Inside the door of a switchgear enclosure, installers fix light gear and wiring ducts with 4.8 mm tapping screws. They need a row of ready 4.2 mm holes at 25 mm pitch across the door near its top, and the same near its bottom. The door itself may not be pierced.

Take the door's centre as datum. The door is flat 1.5 mm steel. Its gasket's inner edge is 478 mm above centre. A latch guide reaches to 228 mm left of centre, and the upright rails end 385 mm above it. Screw ends come up to 10 mm through and must not touch the door.

The door carries 30 kg in all; count on half of it, 150 N, hanging on one row. Two per box, 40,000 a year. The door is powder coated after the row is in place.

The door may not be pierced, so the rail is spot welded to it, and DC01 of 1.2 mm suits both the weld and the coating. The section is constant along the length, so it is roll formed from strip that is already pierced.

It is a Z. A 12 mm foot takes the spot welds, a web lifts the top to 13 mm, and an 18 mm flange carries the holes. Under the flange 11.8 mm is free, so a screw end of 10 mm does not reach the door. The foot and the flange point opposite ways, which leaves the foot open to the welding electrodes.

The rail is 420 mm long. Centred on the door it ends 18 mm short of the latch guide. It holds 17 holes, 11 mm from the web's middle. That keeps them well away from the bend, with about 5 mm of metal to the free edge.

The model, in CadQuery:

```python
"""Cross rail.

z = 0 is the door's inside. y = 0 is the web's middle, 464 mm above or below
the door's centre, and +y points towards that centre.
"""

import cadquery as cq

RAIL_T = 1.2
RAIL_FOOT = 12
RAIL_H = 13
RAIL_TOP = 18
CROSS = 420
RAIL_HOLE = 4.2
RAIL_ROW = 11
RAIL_PITCH = 25


def bent_strip(t):
    """The inside radius of each bend is one thickness."""
    m = t / 2
    return (
        cq.Workplane("YZ")
        .moveTo(-RAIL_FOOT, 0)
        .lineTo(m - 2 * t, 0)
        .tangentArcPoint((2 * t, 2 * t))
        .lineTo(m, RAIL_H - 2 * t)
        .tangentArcPoint((t, t))
        .lineTo(RAIL_TOP, RAIL_H - t)
        .lineTo(RAIL_TOP, RAIL_H)
        .lineTo(2 * t - m, RAIL_H)
        .tangentArcPoint((-2 * t, -2 * t))
        .lineTo(-m, 2 * t)
        .tangentArcPoint((-t, -t))
        .lineTo(-RAIL_FOOT, t)
        .close()
    )


def rail_holes(length):
    n = length // (2 * RAIL_PITCH)
    return [i * RAIL_PITCH for i in range(-n, n + 1)]


length = CROSS

rail = bent_strip(RAIL_T).extrude(length / 2, both=True)
holes = (
    cq.Workplane("XY")
    .pushPoints([(x, RAIL_ROW) for x in rail_holes(length)])
    .circle(RAIL_HOLE / 2)
    .extrude(RAIL_H)
)

result = rail.cut(holes)
```
